Design the swinging bar that closes a power-cord channel on a rack. Eight a rack, 16,000 a year.

Take the pivot as the datum. It is a fixed stud, 6 mm in diameter, with 2.7 mm between its seat and its 12 mm head. A wave washer shares that space; it is 1.6 mm high when free and 0.5 mm thick, and must stay pressed without going flat, so that the bar keeps any position. The catch is a second 6 mm stud, level with the pivot and 120 mm away, also with a 12 mm head. The bar should drop onto it by hand and lift off again.

A bracket stands 132 mm from the pivot, beyond the catch. The next bar is 174 mm above. Cords may lean on the middle of the bar with 50 N. The bar must be earthed through its studs and have no edge that cuts a cord.

The stud's 2.7 mm shoulder sets the thickness: a 2 mm bar leaves 0.7 mm for the washer, pressed well down but not flat. The pivot hole is 6.3 mm.

The bar is 28 mm wide. Under 50 N at mid-span the bending is 50 x 120/4 = 1.5 N m, or 80 MPa, which DC01 steel bears. It ends 9 mm past the catch, so it swings by the bracket with about 2 mm to spare.

The notch opens downward, so the bar's weight keeps it on the catch. It is 8 mm wide for the 6 mm stud and flares at the mouth, mostly towards the pivot, to find the stud. Its top rests on the stud when the bar is level.

At 16,000 a year a compound die blanks and pierces it in one stroke. The narrowest web, beside the notch, is about 4 mm, twice the thickness. Tumbling rounds the edges, and zinc plating keeps the surface conductive where paint would not.

The part in CadQuery (millimetres):

```python
"""Gate bar. Turns about the origin, against a wave washer's friction. Its notch drops behind the catch stud's head."""

import cadquery as cq

MANAGER_W = 142
ARM_INSET = 11
GATE_SPAN = MANAGER_W - 2 * ARM_INSET
GATE_END = 9
GATE_W = 28
GATE_T = 2
STUD_D = 6
STUD_PLAY = 0.3
NOTCH_W = 8

half, notch = GATE_W / 2, NOTCH_W / 2

notch_cutter = (
    cq.Workplane("XY", origin=(GATE_SPAN, STUD_D / 2 - notch, 0))
    .moveTo(notch, 0)
    .threePointArc((0, notch), (-notch, 0))
    .lineTo(-2 * notch, -half)
    .lineTo(1.2 * notch, -half)
    .close()
    .extrude(GATE_T)
)

bar = (
    cq.Workplane("XY")
    .box(GATE_SPAN + GATE_END, GATE_W, GATE_T, centered=(False, True, False))
    .cut(notch_cutter)
    .edges("|Z")
    .filter(lambda e: e.Center().x > half and abs(e.Center().y) > notch)
    .fillet(1.5)
    .union(cq.Workplane("XY").circle(half).extrude(GATE_T))
    .cut(cq.Workplane("XY").circle((STUD_D + STUD_PLAY) / 2).extrude(GATE_T))
)

result = bar
```
